At the fingertip, the glove's air actuator ends in a closed, thin-walled tip that sits in a hook. Under vacuum the actuator shortens and pulls the tip back through the hook with 15 N. We need a piece that stops this and keeps the tip round at −80 kPa.

Take the middle of the hook on the actuator's axis as datum, with y toward the fingertip. The hook runs from y −4 to 4; its bore is 13.4 mm in the middle and 13.5 mm at its faces, and it is open on one side. The tip is TPU with a 0.5 mm wall, 11.8 mm outside and straight from y −4 to 5.2; its nose ends at y 6.8. Past y 4 the hook's base lies 8.3 mm below the axis.

The piece goes on from the fingertip end before the tip is pressed into the hook. Quantity: 100,000 a year.

A sleeve with a bead does both jobs. The sleeve fills the space between tip and hook: its 0.9 mm wall makes the neck 1.4 mm thick with the tip's own 0.5 mm, so it resists being sucked flat. It is 13.6 mm outside at the bead, which the hook squeezes lightly.

The bead is 15.2 mm across and 1.5 mm long, and begins at y 4.1, just clear of the hook. It overlaps the hook's face by nearly 0.9 mm, except at the open side, to take the 15 N, and still passes 0.7 mm above the base.

The bore narrows from 11.8 to 11.6 mm toward the fingertip, so the sleeve slides on easily and ends tight for welding. That taper is also the core pin's draft. TPU welds to the TPU tip and gives when the neck is pinched into the hook. The collar is injection moulded.

The model, in FreeCAD:

```python
"""Tip collar. Welded on the closed tip of the actuator. Its bead takes the vacuum's pull to the hook."""

import FreeCAD as App
import Part
from FreeCAD import Vector
from math import radians, tan

NECK_R = 6.8
SOCKET_START = -3.7
TIP_R = 5.9
TIP_BEAD_R = 7.6
TIP_BEAD_L = 1.5
FLANGE_PLAY = 0.1
CLIP_L = 8
FLANGE_Y = CLIP_L / 2 + FLANGE_PLAY
SEAT_DRAFT = 0.6
LEAD_IN = 0.3

slope, end = tan(radians(SEAT_DRAFT)), FLANGE_Y + TIP_BEAD_L
points = [
    Vector(TIP_R, SOCKET_START, 0),
    Vector(NECK_R - slope * (FLANGE_Y - SOCKET_START), SOCKET_START, 0),
    Vector(NECK_R, FLANGE_Y, 0),
    Vector(TIP_BEAD_R, FLANGE_Y, 0),
    Vector(TIP_BEAD_R - LEAD_IN, end, 0),
    Vector(TIP_R - slope * (end - SOCKET_START), end, 0),
]
profile = Part.Face(Part.makePolygon(points + points[:1]))
collar = profile.revolve(Vector(0, 0, 0), Vector(0, 1, 0), 360)

result = collar
Part.show(result)
```
